The lift gears of a small jacking vehicle are driven by a pinion that hangs from a motor plate. Two identical supports, one on each side, carry that plate above a steel base.

- Datum: the pinion's axis and the base's top face. The motor plate's underside is 45 mm up.
- Each support is centred 60 mm from the axis. The base has M6 threads there, 52 mm apart, and the motor plate has matching holes.
- The pinion is 95 mm across. Its mesh lies between 19 and 36 mm above the base.
- Other parts begin 72 mm out from the axis, and the base ends 42 mm behind it. Straight out to each side of the axis, a strip 40 mm wide is free to 130 mm.
- Load: 69 N m on the reducer and 1.6 kN at the teeth.
- Grease must get to the gears from outside without dismantling. 300 a year.

This is a spacer that has to be stiff and square, so a length of flat bar does it: 6061, 78 × 16 mm, with a height of 45 mm. After sawing, top and bottom are milled, because they set how square the pinion stands to the base. The two cheeks of a pair are milled in one clamping, so that their heights match within 0.05 mm.

At 16 mm thick and centred 60 mm out, the inner face is 52 mm from the axis and clears the pinion by 4.5 mm. The outer face, at 68 mm, stays inside the limit.

Two 6.6 mm holes run from top to bottom, 52 mm apart, so long M6 screws clamp motor plate, cheek and base in one stack. Four such screws at about 9 kN each, with a friction of 0.15, hold 5.4 kN. Against them stand the 1.6 kN from the teeth and the reducer's 69 N m, which make another 1.1 kN at the screws' radius of 65 mm: 2.7 kN at most, so the stack holds twice over.

An M6 thread goes through the cheek at mid-length, 27 mm up. A grease nipple there feeds the teeth. It stands 13 mm out from the cheek, to 81 mm from the axis, in the free strip. Both cheeks have the thread, so they stay identical.

The part in OpenSCAD (millimetres):

```openscad
// Motor cheek. Its origin is the middle of its foot, on the base's top face and 60 mm from the pinion's axis.

$fn = 96;

CHEEK_L = 78;
CHEEK_T = 16;
CHEEK_H = 45;
CHEEK_GREASE_Z = 27;
CHEEK_GREASE_D = 6;
CLEAR_6 = 6.6;  // clearance hole for M6
CHEEK_HOLES = [[-26, 0], [26, 0]];
eps = 0.1;

module holes(d, points, z0, z1) {
    for (p = points)
        translate([p[0], p[1], z0])
            cylinder(d = d, h = z1 - z0);
}

module motor_cheek() {
    difference() {
        translate([-CHEEK_L / 2, -CHEEK_T / 2, 0])
            cube([CHEEK_L, CHEEK_T, CHEEK_H]);

        holes(CLEAR_6, CHEEK_HOLES, -eps, CHEEK_H + eps);

        // Grease hole, across the cheek
        translate([0, 0, CHEEK_GREASE_Z])
            rotate([90, 0, 0])
                cylinder(d = CHEEK_GREASE_D, h = CHEEK_T + 2 * eps, center = true);
    }
}

motor_cheek();
```
